Four water sensors hang side by side under a buoy, inside a guard pipe. One part holds them all.

- Each sensor has a 3/4 inch NPT thread 20 mm long on top, above a body of 30 mm diameter. A connector above the thread must stay reachable.
- The sensors stand at radius 27, at 0°, 90°, 180° and 270°.
- Four M5 screws, 100 mm long, at radius 42 on the diagonals, hang the part from the keel, 60 mm below it.
- The guard pipe is 103 mm wide inside and slides past at every service.
- Air must not stay trapped beneath.
- Sensors are unscrewed by hand for calibration, many times over the years, and must not seize.
- Permanently under water, with 0.6 kg of sensors. We build 100 buoys a year.

Threads that are wet for years and must still turn by hand rule out metal that corrodes and plastic that swells. Acetal takes up little water and slides well. A disc turned from bar, then drilled and tapped in a jig, needs no mould.

It is 18 mm thick and tapped deep, because a tapered 3/4 inch NPT thread otherwise jams by hand after about 9 mm. So nearly the whole 20 mm thread goes in and the connector stands free above. All four holes are tapped from the underside, because the sensors come from below: a taper of 1 in 16 cut from the top would be 1.1 mm narrower at the underside, where they enter. The model starts the threads there too, but draws them straight. At radius 27 the threads leave 11 mm of material between neighbours, and the 30 mm bodies hang 8 mm apart.

The disc is 96 mm in diameter. That leaves over 7 mm outside the threads and more than 3 mm outside the screw holes, and the guard passes with about 3.5 mm to spare all round. Both rims are chamfered by 1 mm so that the pipe does not catch. A 10 mm hole in the middle lets air escape upward.

The model, in CadQuery:

```python
"""Probe holder."""

import cadquery as cq

SIDES = (0, 90, 180, 270)
CORNERS = (45, 135, 225, 315)
LEAD_IN = 1
SPACER_AT = 42
HOLDER_D = 96
HOLDER_T = 18
HOLDER_VENT = 10
PROBE_AT = 27
NPT_D = 26.7  # 3/4 inch NPT, without its taper
CLEAR = {2.9: 3.2, 4: 4.5, 5: 5.5, 6: 6.6}


def holder_threads():
    """Tapped from the underside, at z = 0, where the sensors enter; drawn straight."""
    return (
        cq.Workplane("XY")
        .workplane(offset=-1)
        .polarArray(PROBE_AT, SIDES[0], 360, len(SIDES))
        .circle(NPT_D / 2)
        .extrude(HOLDER_T + 2)
    )


threads = holder_threads()
holder = (
    cq.Workplane("XY")
    .circle(HOLDER_D / 2)
    .extrude(HOLDER_T)
    .faces("|Z")
    .edges()
    .chamfer(LEAD_IN)
    .faces(">Z")
    .workplane(origin=(0, 0, 0))
    .hole(HOLDER_VENT)
    .faces(">Z")
    .workplane(origin=(0, 0, 0))
    .polarArray(SPACER_AT, CORNERS[0], 360, len(CORNERS))
    .hole(CLEAR[5])
    .cut(threads)
)

result = holder
```
